Background: a greased intermediate gear in an actuator turns at up to 290 rpm on a fixed axle between two castings. The rear casting is a cover that is put on last and must come off for service.

Requirements, measured forward from the cover's boss face:
- Cover: 8 mm hole, 13 mm deep, behind the datum. The axle slips into it.
- Gear: from 0.4 to 25.7 mm, on two lined bushes of 8 mm bore. Their 15 mm flanges form its end faces, with the bore's edge rounded by 0.9 mm. It needs 0.4 mm of float at each end and has no thrust.
- Plate: 8 mm hole from 63.6 to 72.6 mm, with the motor's face behind it. The axle must stay in the plate when the cover is off.
- Worst load: 990 N at 6.4 mm and 490 N at 14.8 mm, across the axle.
- Yearly need: 100,000.

The gear sits close to the cover, while the plate is far away, so the axle has to bridge 38 mm of empty space. A thicker middle does that and also stops the gear. Extruding both ends of a 10 mm wire blank gives this shape without turning waste. 16MnCr5 is case-hardened for the bushes, then ground on journal and seat.

The journal is 7.96 mm, which leaves 0.04 mm in the bushes and in the cover. It enters the cover by 11.1 mm, with a 1 mm chamfer to find the hole. With both forces taken in one direction, and the axle resting on the mouths of its two holes, bending reaches 10.4 N m, or about 210 MPa.

The 10 mm middle starts at 26.1 mm and so leaves the gear its 0.4 mm. It meets the bush only at the edge of its rounding, which is enough without thrust.

The front is 8.04 mm, pressed 8.5 mm into the plate, and ends 0.5 mm short of the motor.

The part in build123d (millimetres):

```python
"""Idler axle.

Z points forward from the axle's rear end, which lies 11.1 mm behind the cover's boss face.
Names that end in _AT count from the actuator's rear pin, 49.1 mm behind that face.
"""

import math
from build123d import *

FLANGE_T = 1
MOTOR_AT = 121.7
PLATE_T = 5
PLATE_LUG_L = 4
PLATE_AT = MOTOR_AT - PLATE_T
IDLER_AT = 50.5
IDLER_TEETH_L = 10
IDLER_WHEEL_W = 6.8
HALL_RING = (12.5, 18, 6)
AXLE_D = 8
AXLE_AT = 38
IDLER_FLOAT = 0.4  # at each end
IDLER_STEP = IDLER_TEETH_L + IDLER_WHEEL_W + 0.2
IDLER_L = IDLER_STEP + HALL_RING[2] + 0.3
AXLE_STEP, AXLE_SEAT, AXLE_L = IDLER_AT + IDLER_L + FLANGE_T + IDLER_FLOAT - AXLE_AT, PLATE_AT - PLATE_LUG_L - AXLE_AT, MOTOR_AT - 0.5 - AXLE_AT
AXLE = [(0, 0), (AXLE_D / 2 - 0.02, 0, 1), (AXLE_D / 2 - 0.02, AXLE_STEP), (5, AXLE_STEP), (5, AXLE_SEAT), (AXLE_D / 2 + 0.02, AXLE_SEAT), (AXLE_D / 2 + 0.02, AXLE_L, 0.5), (0, AXLE_L)]


def chamfered(profile):
    """(r, z) points of a profile whose corners may carry a chamfer as a third value."""
    points = []
    for k, (r, z, *size) in enumerate(profile):
        for other in (profile[k - 1], profile[(k + 1) % len(profile)]) if size else ():
            share = size[0] / math.dist((r, z), other[:2])
            points.append((r + (other[0] - r) * share, z + (other[1] - z) * share))
        points += [] if size else [(r, z)]
    return points


def half_section(profile):
    with BuildSketch(Plane.XZ) as section:
        Polygon(*chamfered(profile), align=None)
    return section.sketch


with BuildPart() as axle:
    revolve(half_section(AXLE), axis=Axis.Z)

result = axle.part
```
